This lid closes a slide-in mains supply and lets 1.4 l/s of air out at the rear, with no opening for a 12 mm test finger. Millimetres: x from the middle, y from the front face, z from the underside. Outside: 73.5×40×185.

Chassis: front plate from y 0 to −0.8, up to z 40, its top edge open for the inlet from x −27.9 to −7.7; walls 0.8 inside the outer faces from z 29 to 38.5; tapped M2.5 at z 34, y −27 and −169, right also −124, and on top at (−31.9,−4.7); left-edge tabs 3.7 long, front ends at y −47.5, −121, −171, rising to z 40; floor notches at x ±29.2 to ±33.
Fan: 40 wide, full height, x 14.5, back to y −20.8.
Inlet catch: 8.2×1.6 at (−17.8,−2.2).
Card edge: leaves the rear at x −28.9 to 28.1, z 6 to 7.6.
Contact strip: clips round an 8.9 web at y −42.4.
Bay key: slot 3.3 wide, head 6.3×5 at (28.5,−175.2), open to the rear.

Yearly: 20,000.

The lid has to slide in a close bay, so nothing may stand proud. I fold it from 0.8 mm galvanised DX51D in a progressive die, with 10.5 mm flanges outside the chassis walls. The screw holes are countersunk at 120°, because the cone of a 5 mm head is then 0.72 mm deep and stays within the sheet.

The rear wall is the grille. Four rows of openings 3.8 mm high and a taller top row through the fold give about 1,010 mm² below the top sheet, so 1.4 l/s leaves at 1.4 m/s. None is high enough for the finger. The top row also lets the bay's key into its slot, whose mouth is flared. A folded lip stiffens the grille's lower edge above the card, and two legs straddle the card and stand in the floor's notches.

Notches on the left edge take the chassis tabs. The fan is as high as the body, so it gets a window 38.6 mm wide, which its rounded corners enter.

The model, in FreeCAD:

```python
"""Cover."""

import math

import FreeCAD as App
import Part
from FreeCAD import Vector

WIDTH, LENGTH, HEIGHT = 73.5, 185, 40
SHEET, BEND_R = 0.8, 0.7
FOLD = SHEET + BEND_R
SIDE = WIDTH / 2
SEAM = 1  # walls and cover begin this far behind the front face
RELIEF = 1
FLANGE_Z = 29.5  # lower edge of the cover's flanges
TAB_YS = (-47.5, -121, -171)
NOTCH_LENGTH = 5.8
NOTCH_X = -34.8
CORNER_SCREW = (-31.9, -4.7)
SIDE_SCREW_YS, SIDE_SCREW_Z = {-1: (-27, -169), 1: (-27, -124, -169)}, 34  # left and right
CASE_HEAD = 5
CASE_HOLE = 3
CONE = 120
KEY_X, KEY_Y, KEY_HEAD, KEY_R, KEY_NECK, KEY_FLARE = 28.5, -175.2, (6.3, 5), 1.5, 3.3, 1.3
BAR, BAR_PITCH, POST_X, POST_WIDTH = 1.2, 13.6, 32.7, 2.1  # rear grille
GRILLE_Z, GRILLE_ROWS, GRILLE_SLOT, RAIL, GRILLE_LIP = 8.6, 5, 3.8, 2, 3.5
LEG_X = 29.5
FAN_X = 14.5
FAN_WINDOW, FAN_WINDOW_Y = 38.6, -21.2
INLET_X = -17.8
KEY_PLAY = 0.3
INLET_KEY, INLET_KEY_Y, TONGUE_WIDTH, TONGUE_Y = (8.8, 2.2), -2.2, 18.4, -0.1
EMI_Y, EMI_SLOT, EMI_SLOT_PITCH, EMI_WEB = -42.4, (30, 1.8), 9.3, 8.9


def block(xs, ys, zs):
    size = (abs(xs[1] - xs[0]), abs(ys[1] - ys[0]), abs(zs[1] - zs[0]))
    return Part.makeBox(*size, Vector(min(xs), min(ys), min(zs)))


def about(middle, size):
    return middle - size / 2, middle + size / 2


def rounded(body, radius, sides):
    """Block rounded at the edges on the given sides, each side as signs along x, y and z."""
    box = body.BoundBox
    edges = []
    for edge in body.Edges:
        d = edge.CenterOfMass - box.Center
        side = (round(2 * d.x / box.XLength), round(2 * d.y / box.YLength), round(2 * d.z / box.ZLength))
        if side in sides:
            edges.append(edge)
    return body.makeFillet(radius, edges)


def bent(outside, inside, bends):
    """Bent sheet between two blocks, rounded at the selected edges."""
    return rounded(outside, FOLD, bends).cut(rounded(inside, BEND_R, bends))


def countersink(body, point, inward):
    depth = CASE_HEAD / 2 / math.tan(math.radians(CONE / 2))
    hole = Part.makeCylinder(CASE_HOLE / 2, SHEET, point, inward)
    return body.cut(hole).cut(Part.makeCone(CASE_HEAD / 2, 0, depth, point, inward))


rear, post = FOLD - LENGTH, POST_X + POST_WIDTH
top = (HEIGHT - SHEET, HEIGHT)
cover = bent(
    block((-SIDE, SIDE), (rear, -SEAM), (FLANGE_Z, HEIGHT)),
    block((SHEET - SIDE, SIDE - SHEET), (rear, -SEAM), (FLANGE_Z, HEIGHT - SHEET)),
    [(-1, 0, 1), (1, 0, 1)],
)
cover = cover.fuse(block(about(INLET_X, TONGUE_WIDTH), (TONGUE_Y, -SEAM), top))

# rear grille: its top row of openings runs through the fold, and a lip stiffens its lower edge
grille = bent(
    block((-post, post), (-LENGTH, rear + RELIEF), (0, HEIGHT)),
    block((-post, post), (SHEET - LENGTH, rear + RELIEF), (0, HEIGHT - SHEET)),
    [(0, -1, 1)],
)
cover = cover.fuse(grille).cut(block((-LEG_X, LEG_X), (rear, -LENGTH), (0, GRILLE_Z + FOLD)))
sill = GRILLE_Z + FOLD + 2 * SHEET
lip_x = LEG_X - RELIEF
lip = bent(
    block((-lip_x, lip_x), (-LENGTH, GRILLE_LIP - LENGTH), (GRILLE_Z, sill)),
    block((-lip_x, lip_x), (SHEET - LENGTH, GRILLE_LIP - LENGTH), (GRILLE_Z + SHEET, sill)),
    [(0, -1, -1)],
)
cover = cover.fuse(lip).removeSplitter()
for side in (-1, 1):
    cover = cover.cut(block((side * POST_X, side * post), (rear, -LENGTH), (0, FOLD)))
for row in range(GRILLE_ROWS):
    z = sill + row * (GRILLE_SLOT + RAIL)
    bar, end, head = (2 * BAR, LEG_X, z + GRILLE_SLOT) if row < GRILLE_ROWS - 1 else (BAR, POST_X, HEIGHT)
    edges = [-end, *[x for i in range(4) for x in about((i - 1.5) * BAR_PITCH, bar)], end]
    for xs in zip(edges[::2], edges[1::2]):
        cover = cover.cut(block(xs, (rear, -LENGTH), (z, head)))

# windows for the fan, the inlet's key, the tray's tabs, the EMI strip and the bay's key
cover = cover.cut(block(about(FAN_X, FAN_WINDOW), (0, FAN_WINDOW_Y), top))
cover = cover.cut(block(about(INLET_X, INLET_KEY[0]), about(INLET_KEY_Y, INLET_KEY[1]), top))
for y in TAB_YS:
    cover = cover.cut(
        block((-SIDE, NOTCH_X), (y + KEY_PLAY, y - NOTCH_LENGTH), (HEIGHT - FOLD - RELIEF / 2, HEIGHT))
    )
emi_web = block(about(0, EMI_SLOT[0] - 2 * EMI_SLOT[1]), about(EMI_Y, EMI_WEB), top)
slot_r = EMI_SLOT[1] / 2
slot_x = EMI_SLOT[0] / 2 - slot_r
for y in about(EMI_Y, EMI_SLOT_PITCH):
    a = Vector(-slot_x, y - slot_r, top[0])
    b = Vector(slot_x, y - slot_r, top[0])
    c = Vector(slot_x, y + slot_r, top[0])
    d = Vector(-slot_x, y + slot_r, top[0])
    outline = Part.Wire([
        Part.LineSegment(a, b).toShape(),
        Part.Arc(b, Vector(slot_x + slot_r, y, top[0]), c).toShape(),
        Part.LineSegment(c, d).toShape(),
        Part.Arc(d, Vector(-slot_x - slot_r, y, top[0]), a).toShape(),
    ])
    emi_slot = Part.Face(outline).extrude(Vector(0, 0, SHEET))
    cover = cover.cut(emi_slot.cut(emi_web))
key_head = rounded(
    block(about(KEY_X, KEY_HEAD[0]), about(KEY_Y, KEY_HEAD[1]), top),
    KEY_R,
    [(-1, -1, 0), (-1, 1, 0), (1, -1, 0), (1, 1, 0)],
)
neck = [(KEY_NECK / 2, KEY_Y), (KEY_NECK / 2, rear + KEY_FLARE), (KEY_NECK / 2 + KEY_FLARE, rear)]
points = [Vector(KEY_X + x, y, top[0]) for x, y in [(-x, y) for x, y in neck] + neck[::-1]]
key_neck = Part.Face(Part.makePolygon(points + points[:1])).extrude(Vector(0, 0, SHEET))
cover = cover.cut(key_head).cut(key_neck)

cover = countersink(cover, Vector(*CORNER_SCREW, HEIGHT), Vector(0, 0, -1))
for side, ys in SIDE_SCREW_YS.items():
    for y in ys:
        cover = countersink(cover, Vector(side * SIDE, y, SIDE_SCREW_Z), Vector(-side, 0, 0))

result = cover.removeSplitter()
Part.show(result)
```
